Each jaw of a log grapple swings on a steel pin held at both ends by the frame. This part carries the pin at the end where its lock nut sits.

Distances run outward from the inner face of the frame's side plate.
- Side plate: S355, 6 mm thick, too thin to carry the pin alone. Its hole can suit this part.
- Pin: 24.85 mm diameter. Its shoulder, with the M20 nut tight against it, stands at 13.8 mm. The nut must not clamp this part.
- At 0 mm a thrust shim, 25 x 35 mm, bears on this part.
- The bore must line up with its partner on the other side plate, about 200 mm away.
- Radial load: up to 50 kN, when one jaw is stopped by a stump at its near edge.
- Outdoors, in mud; painted with the frame.
- 1,000 a year.

A 6 mm plate under 50 kN would bear 50,000 / (25 x 6) = 333 MPa, so the pin needs more length. I make the boss 13 mm long. Less its two 0.5 mm chamfers it bears 50,000 / (25 x 12) = 167 MPa, about half of what S355 yields at. It also ends 0.8 mm short of the nut, so the pin keeps its end play.

It is a simple round piece, turned from S355 so that it welds to the plate. A 36 mm spigot, 6 mm long, fills the plate's hole and ends flush inside, where its face backs the 35 mm shim. A 42 mm collar stops against the outside of the plate, sets the depth and gives the fillet weld a corner to run in.

Welding pulls the bore out of line, so the 25 mm bore is line-bored afterwards, through both side plates in one setting; a reamer would follow the crooked hole. Turned to 25 mm, the boss would leave the boring bar nothing to cut, so I turn its bore to 24 mm, which leaves 0.5 mm a side to true it with. Its 1 mm chamfers open to 26 mm, so 0.5 mm of each outlasts the boring. The bar cuts the partner too, so I ask its designer for the same 24 mm bore.

CAD program (build123d, mm):

```python
"""Pivot boss."""

from build123d import *

PLATE = 6
EDGE = 0.5
LEAD = 1
TURNED_BORE = 24  # line-bored to 25 after welding
BOSS_D, BOSS_SPIGOT, BOSS_L = 42, 36, 13


def section(*points):
    """The half section of a turned piece, through points (diameter, z)."""
    with BuildSketch(Plane.XZ) as sketch:
        Polygon(*[(d / 2, z) for d, z in points], align=None)
    return sketch.sketch


def rims(part, *places):
    """The round edges about z at places (diameter, z)."""
    return [e for e in part.edges().filter_by(GeomType.CIRCLE) if any(abs(2 * e.radius - d) < 0.005 and (e.arc_center - Vector(0, 0, z)).length < 0.005 for d, z in places)]


with BuildPart() as boss:
    revolve(section((TURNED_BORE, 0), (BOSS_SPIGOT, 0), (BOSS_SPIGOT, PLATE), (BOSS_D, PLATE), (BOSS_D, BOSS_L), (TURNED_BORE, BOSS_L)), Axis.Z)
    chamfer(rims(boss, (BOSS_SPIGOT, 0)), EDGE)
    chamfer(rims(boss, (BOSS_D, BOSS_L), (TURNED_BORE, 0), (TURNED_BORE, BOSS_L)), LEAD)  # line-boring leaves 0.5 of the bore's two

result = boss.part
```
